- Carries an inflatable rubber seal round the plug of a chamber door, and feeds it gas.
- Datum: the plug's axis and the face of a front clamp ring.
- It fits over a 280 mm hub, between that ring and a rear shoulder, both 372 mm across.
- Seal: open inward, 14 mm wide, walls 1.5 mm thick. Each wall ends in a 3 × 3 mm bead of 350 mm outside diameter. Folds in the walls reach inward to 356.5 mm diameter.
- 24 M4 screws pass through on a 332 mm circle: eight from 22.5° at 45° steps, sixteen from 11.25° at 22.5° steps.
- Gas at 1.4 bar arrives from the clamp ring at radius 152 mm, 150°, through a 4 mm hole sealed by a 7.5 × 1.5 mm O-ring.
- Warm deionized water; 120 a year.

The base sets the beads' squeeze, so it must be stiff and exact across its thickness. I turn it from a polypropylene ring, which stands the water: bore 280.3 mm, outside 355 mm, 14 mm thick like the seal.

- Each face has a groove 2.4 mm deep for the 3 mm bead. The neighbours close on the solid face, so the squeeze is 20% however hard the screws are pulled. The groove is 4.6 mm wide, which leaves the rubber room to spread.
- Outside the groove a lip stands 0.9 mm above its floor and keeps the bead from being pulled out. It lies 1.5 mm below the face to let the seal's wall pass.
- The seal stretches about 3% to go over the rim.
- Gas enters through a 4 mm hole and turns into a radial port at mid-thickness, which runs between two screws. The O-ring's seat is 1.15 mm deep.

The part in OpenSCAD (millimetres):

```openscad
// Seal base. The seal is stretched over its rim. Plug and clamp close on its faces and squeeze each bead by a fifth, behind a lip that keeps it in.

$fn = 96;
eps = 0.01;

DOOR_CIRCLE = 332;
PLUG_HUB_D = 280;
SEAL_W = 14;
SEAL_WALL = 1.5;
SEAL_BASE_D = 355;
SEAL_RING_BORE = PLUG_HUB_D + 0.3;
SEAL_BEAD_D = 350;
BEAD_GROOVE = [4.6, 2.4];
SEAL_SCREW_COUNT = 16;
SEAL_FEED_R = 152;
SEAL_FEED_ANGLE = 150;
PLUG_FEED_D = 4;
PLUG_FEED_SEAT = [10.7, 1.15];
CLEAR_M4 = 4.5;

SEAL_BASE_SIDE = [
    [SEAL_BEAD_D / 2 - BEAD_GROOVE[0], 0],
    [SEAL_BEAD_D / 2 - BEAD_GROOVE[0], BEAD_GROOVE[1]],
    [SEAL_BEAD_D / 2, BEAD_GROOVE[1]],
    [SEAL_BEAD_D / 2, SEAL_WALL],
    [SEAL_BASE_D / 2, SEAL_WALL]
];
SEAL_FEED_DEPTH = SEAL_W / 2 + 3;

function mirrored_side(points) =
    [for (i = [len(points) - 1 : -1 : 0]) [points[i][0], SEAL_W - points[i][1]]];

module bolt_circle(diameter, count = 4) {
    for (i = [0 : count - 1])
        rotate((i + 0.5) * 360 / count)
            translate([diameter / 2, 0, 0])
                children();
}

// The section of a turned piece, as [radius, depth below its face].
module half_section(points) {
    polygon([for (p = points) [p[0], -p[1]]]);
}

// A hole down from the face at z = 0.
module drill(diameter, depth) {
    translate([0, 0, -depth])
        cylinder(d = diameter, h = depth + eps);
}

side = concat([[SEAL_RING_BORE / 2, 0]], SEAL_BASE_SIDE);

difference() {
    rotate_extrude($fn = 360)
        half_section(concat(side, mirrored_side(side)));

    bolt_circle(DOOR_CIRCLE, 8)
        drill(CLEAR_M4, SEAL_W + eps);
    bolt_circle(DOOR_CIRCLE, SEAL_SCREW_COUNT)
        drill(CLEAR_M4, SEAL_W + eps);

    // The feed goes down from the face and out through the rim.
    rotate(SEAL_FEED_ANGLE)
        translate([SEAL_FEED_R, 0, 0]) {
            drill(PLUG_FEED_SEAT[0], PLUG_FEED_SEAT[1]);
            drill(PLUG_FEED_D, SEAL_FEED_DEPTH);
            translate([0, 0, -SEAL_W / 2])
                rotate([0, 90, 0])
                    cylinder(d = PLUG_FEED_D, h = SEAL_BASE_D / 2 - SEAL_FEED_R + eps);
        }
}
```
